Twenty-one suction cups screw into the flat underside of a vacuum gripper's bar, 244 x 126 mm, and air must not leak in past their threads. The cups stand in three rows of seven, 38 mm apart along the bar and 40 mm across, centred on it; each has a G1/8 nipple (9.73 mm) and a flat 14 mm shoulder that is tightened toward the bar. Design the seal between cups and bar, for dusty packing halls and 800 bars a year.

Twenty-one loose sealing rings a bar would be slow to fit and easy to forget. One rubber mat seals all the cups, and the cups themselves hold it, so it needs no glue.

It is NBR sheet, 2 mm thick, cut with all its holes in one stroke of a steel-rule die. The holes are 10 mm: the nipple passes with a little play, and the 14 mm shoulder still presses on a ring 2 mm wide. Tightening squeezes the rubber there from 2 to 1.6 mm, a fifth, which takes up small faults in bar and cup.

The mat is as long as the bar, 244 mm, and at 125 mm it is 1 mm narrower, so that no edge hangs out at the sides to catch on cartons.

CAD program (CadQuery, mm):

```python
"""Bar pad. Rubber mat under a bar; it seals the cups' necks."""

import cadquery as cq

BAR_L = 244
BAR_W = 126
PAD_T = 2
CUP_PITCH = (38, 40)
CUP_COUNT = (7, 3)

pad = (
    cq.Workplane("XY")
    .box(BAR_L, BAR_W - 1, PAD_T, centered=(True, True, False))
    .faces(">Z")
    .workplane()
    .rarray(*CUP_PITCH, *CUP_COUNT)
    .hole(2 * 5)
)

result = pad
```
